Stacked 29 mm high, sheets like this guide the flux of a two-phase stepper motor with 1.8 degree steps, in a 42 mm square frame. Inside turns a ground rotor of 25 mm with 50 teeth; eight coils, 2.6 mm deep along the radius from 14.9 mm and 2.4 mm thick, lie in insulation 0.88 mm thick and are wound in place by a needle that needs a 1.3 mm path; four M3 tie screws pass on a 31 mm square, and the end housings centre on the stack's corners on a 50 mm circle. The yearly need is 570,000, and the flux alternates at up to 800 Hz.

Reversing flux calls for thin sheet, and the quantity for a progressive die: 0.5 mm M400-50A, stamped. Four half-sheared pegs of 1.5 mm lock each sheet into the next. The one sheet that ends a stack has through holes in their place (`end = True`), so the die delivers separate stacks and no peg stands out under a housing.

Eight poles stand 45 degrees apart. At a rotor pitch of 7.2 degrees that is 6.25 pitches, so neighbouring poles sit a quarter pitch apart and make two phases. Each has six teeth at the rotor's pitch, formed by five round notches.

The finished bore is 25.12 mm, a gap of 0.06 mm. It and the corners are punched with stock and finished on the whole stack in one holding, so the housings centre the rotor in the bore.

Slots run from 14 to 18.5 mm along the radius: the coil plus insulation on both sides. That leaves a 2.5 mm yoke at the flats. The poles are 4.4 mm wide. The mouths are 1.3 mm, just the needle's path.

The part in CadQuery (millimetres):

```python
"""Stator lamination."""

import math
import cadquery as cq

FRAME = 42.0
SCREW_SQUARE = 31.0
SHEET = 0.5
STATOR_CORNER_D = 50.0
ROTOR_D, AIR_GAP = 25.0, 0.06  # between the honed stator and the ground rotor
STATOR_BORE = ROTOR_D + 2 * AIR_GAP
POLES, POLE_TEETH, POLE_W = 8, 6, 4.4
SLOT_FLOOR, YOKE_INSIDE, SLOT_MOUTH, SLOT_CORNER = 14.0, 18.5, 1.3, 0.3
NOTCH_D, NOTCH_SINK = 0.95, 0.15  # gaps between the teeth of rotor and poles
TIE_HOLE = 3.2
LOCK_D, LOCK_H = 1.5, 0.25  # half-sheared interlocks
STATOR_LOCK_R, STATOR_LOCK_ANGLE = 21.7, 32.0
ROTOR_TEETH = 50
POLE_ANGLE = 360 / POLES
TOOTH_ANGLE = 360 / ROTOR_TEETH


def polar(radius, angle):
    return radius * math.cos(math.radians(angle)), radius * math.sin(math.radians(angle))


def ring_of(diameter, count, start=0.0):
    return [polar(diameter / 2, start + k * 360 / count) for k in range(count)]


def square_of(side):
    return [(side / 2, side / 2), (-side / 2, side / 2), (-side / 2, -side / 2), (side / 2, -side / 2)]


TIE_SPOTS = square_of(SCREW_SQUARE)
STATOR_LOCKS = ring_of(2 * STATOR_LOCK_R, 4, STATOR_LOCK_ANGLE)
POLE_NOTCHES = [polar(STATOR_BORE / 2 + NOTCH_SINK, p * POLE_ANGLE + (k + 1 - POLE_TEETH / 2) * TOOTH_ANGLE) for p in range(POLES) for k in range(POLE_TEETH - 1)]


def slot_corners():
    """A winding slot that lies about +X, between two poles."""
    half = math.radians(POLE_ANGLE / 2)
    floor, side, yoke = SLOT_FLOOR, POLE_W / 2, YOKE_INSIDE
    at_floor = (floor, (floor * math.sin(half) - side) / math.cos(half))
    at_yoke = (yoke * math.cos(half) + side * math.sin(half), yoke * math.sin(half) - side * math.cos(half))
    return [(at_floor[0], -at_floor[1]), (at_yoke[0], -at_yoke[1]), (yoke / math.cos(half), 0), at_yoke, at_floor]


corners = slot_corners()
slot_sketch = cq.Sketch().polygon(corners + corners[:1]).vertices().fillet(SLOT_CORNER)
slot = cq.Workplane("XY").placeSketch(slot_sketch).extrude(SHEET).val()
slots = (
    cq.Workplane("XY")
    .polarArray(0, POLE_ANGLE / 2, 360, POLES)
    .eachpoint(lambda loc: slot.moved(loc))
)

result = (
    cq.Workplane("XY")
    .rect(FRAME, FRAME)
    .circle(STATOR_BORE / 2)
    .extrude(SHEET)
    .intersect(cq.Workplane("XY").circle(STATOR_CORNER_D / 2).extrude(SHEET))
    # winding slots and their mouths
    .cut(slots)
    .polarArray(SLOT_FLOOR, POLE_ANGLE / 2, 360, POLES)
    .rect(4, SLOT_MOUTH)
    .cutBlind(SHEET)
    .pushPoints(POLE_NOTCHES)
    .circle(NOTCH_D / 2)
    .cutBlind(SHEET)
    .pushPoints(TIE_SPOTS)
    .circle(TIE_HOLE / 2)
    .cutBlind(SHEET)
    # interlocks
    .pushPoints(STATOR_LOCKS)
    .circle(LOCK_D / 2)
    .extrude(SHEET + LOCK_H)
    .pushPoints(STATOR_LOCKS)
    .circle(LOCK_D / 2)
    .cutBlind(LOCK_H)
)
```
